One shaft has to serve all twelve joint drives of a humanoid robot, 480 a year, carrying up to 0.6 N m at up to 3,000 rpm from a motor's rotor to a strain wave reducer. Counting from the motor housing's front face, two 686 bearings (6 mm bore, 5 mm wide) sit 0 to 5 mm and 19 to 24 mm behind it, with the rotor, bored 8.04 mm, between them from 7.5 to 16.5 mm; ahead of it the wave generator, whose 5 mm D bore has its flat 2 mm from the axis, takes up 2.5 to 8.5 mm and must go on by hand. An encoder magnet of 4 × 2 mm has to end 25.5 mm behind the face, 1 mm short of its sensor, in a clean, greased housing.

Everything lies on one axis, so the shaft is turned from bar and only the flat is milled. Stainless 303 cuts well at this size, and being austenitic it draws off little of the encoder magnet's field.

- **Rotor seat:** 8 mm across, from 5 to 19 mm behind the face. Its ends are the shoulders for both bearings.
- **Journals:** 6.006 mm, a light press in the inner rings.
- **Nose:** 4.98 mm with the flat at 1.98 mm, which leaves 0.02 mm to slide the wave generator on without pushing through the balls. It stops on a shoulder at 2.5 mm.
- **Tail:** a pocket of 4.05 × 2 mm holds the magnet flush with the end.

The nose is the thinnest section. A circle of 4.47 mm fits inside its D, and 0.6 N m on that circle gives 34 MPa, so the flat costs no strength that matters. The whole shaft is 34 mm long.

CAD program (CadQuery, mm):

```python
"""Rotor shaft."""

import cadquery as cq

JOURNAL_FIT = 0.006
CLOSE_FIT = 0.02
SHAFT_D = 6
ROTOR_SEAT_D = 8
MAGNET_H = 2
MAGNET_SEAT_D = 4.05
ROOM_AT = 5
ROOM_END = 19
SHAFT_END = 25.5
SHAFT_NOSE = 8.5
NOSE_AT, NOSE_D, NOSE_FLAT = 2.5, 5, 2  # the wave generator's shoulder, its bore, and the flat from the axis


def turned(profile):
    """A profile of (diameter, z) revolved about z."""
    return cq.Workplane("XZ").polyline([(d / 2, z) for d, z in profile]).close().revolve(360, (0, 0, 0), (0, 1, 0))


def shaft_front():
    """From the nose, on which the wave generator slips up to its shoulder, to the front bearing's."""
    nose, journal = NOSE_D - CLOSE_FIT, SHAFT_D + JOURNAL_FIT
    return [(nose - 0.6, SHAFT_NOSE), (nose, SHAFT_NOSE - 0.3), (nose, NOSE_AT), (journal - 0.3, NOSE_AT), (journal, NOSE_AT - 0.5), (journal, -ROOM_AT)]


journal = SHAFT_D + JOURNAL_FIT
shaft = (
    turned([(0, SHAFT_NOSE), *shaft_front(), (ROTOR_SEAT_D, -ROOM_AT), (ROTOR_SEAT_D, -ROOM_END),
            (journal, -ROOM_END), (journal, 0.3 - SHAFT_END), (journal - 0.6, -SHAFT_END), (0, -SHAFT_END)])
    .faces("<Z").workplane().hole(MAGNET_SEAT_D, MAGNET_H)
)
flat = (
    cq.Workplane("XY", origin=(NOSE_FLAT - CLOSE_FIT, 0, NOSE_AT))
    .box(NOSE_D, 2 * NOSE_D, SHAFT_NOSE - NOSE_AT, centered=(False, True, False))
)

result = shaft.cut(flat)
```
